- Lies on the 0.8 mm base sheet inside a refrigerator's foamed floor, one at the front and one at the rear. It spreads the castors' load and ties the left and right castor channels together.
- Datum: x from the cabinet's middle, y from its nearer end, front or rear.
- Below the sheet, two steel channels 76 mm wide, 31 mm high and 3 mm thick run from front to rear at x = ±337.5. The castors' centres are at y = 60; their plates are 70 x 95 mm, the longer side along y. The front castors swivel, and their wheels touch the floor 38 mm off that centre.
- Four M8 bolts come up from below at x = ±315 and ±360, y = 132. Nobody can reach their upper ends after foaming.
- The loaded cabinet weighs 410 kg. Counting on three castors, each pushes up with 1,340 N.
- The foam above weighs 40 kg/m³ and crushes at roughly 0.2 MPa.
- Hinge parts fill the first 7 mm behind the front.
- The product's mass is limited to 150 kg.
- 3,000 a year.

Under a castor's plate alone the foam would see 1,340 / (70 x 95) = 0.20 MPa, about where it crushes. Each end of this plate is therefore a pad of 76 x 136 mm, which brings it down to 0.13 MPa on average. The pad is as wide as the channel below, so both of the channel's sides push against steel. Lengthwise it runs from y = 12 to 148 and covers castor and bolts.

The castor's centre is 20 mm off the pad's middle, and a front wheel turned forward pushes 38 mm further out. Alone, the pad would tilt and crush the foam at its outer edge. The channel runs on to the castor at the other end and keeps the pad level. With its 34,000 mm⁴ it bends under 78 N·m at the front and 27 N·m at the rear by only 0.0035 rad, or 0.24 mm at the front pad's end. On 50 mm of foam with a modulus of about 6 MPa that adds 0.03 MPa, so the peak is about 0.16 MPa.

Turned sideways, a front wheel stands under the pad's long edge, and the channel twists too easily to help much. This is still to be tried, with 1,340 N on each front castor and both wheels turned outward, then inward. If the foam dents, the plate must be thicker.

The bolts need threads that stay put in the foam. I tap them straight into the plate. At 8 mm it gives M8 a little more thread than a standard nut, 6.8 mm high.

Between the pads the plate mainly ties the two sides together, so it narrows to 50 mm. At full width it would weigh 86 x 599 x 8 mm³ of steel more, or 3.2 kg.

The outline is laser-cut from S235 with 8 mm corner radii, then drilled, tapped and zinc-plated. Turned half round, the plate also fits the rear.

CAD program (OpenSCAD, mm):

```openscad
// Castor backing. A cross member from castor to castor; two of them and the two channels make the base frame.
// The origin is the middle of its underside, 80 mm in from the cabinet's nearer end; y points into the cabinet.

$fn = 96;

TRACK = 675;
CASTOR_HOLES = [45, 76];
BACKING_IN = 80;
BACKING_PAD = [76, 136];
BACKING_WAIST = 50;
BACKING_T = 8;
BOLTS_IN = 132;
SIDES = [-1, 1];
BACKING_HOLES = [for (side = SIDES, k = SIDES) [(side * TRACK + k * CASTOR_HOLES[0]) / 2, BOLTS_IN - BACKING_IN]];
CORNER_R = 8;
HOLE_R = 4;
eps = 0.01;

// rounds the outer and the inner corners
module fillet_all(r) {
    offset(r = r) offset(delta = -r)
        offset(r = -r) offset(delta = r)
            children();
}

module plan() {
    fillet_all(CORNER_R) {
        square([TRACK, BACKING_WAIST], center = true);
        for (side = SIDES)
            translate([side * TRACK / 2, 0])
                square(BACKING_PAD, center = true);
    }
}

difference() {
    linear_extrude(height = BACKING_T)
        plan();
    for (p = BACKING_HOLES)
        translate([p[0], p[1], -eps])
            cylinder(r = HOLE_R, h = BACKING_T + 2 * eps);
}
```
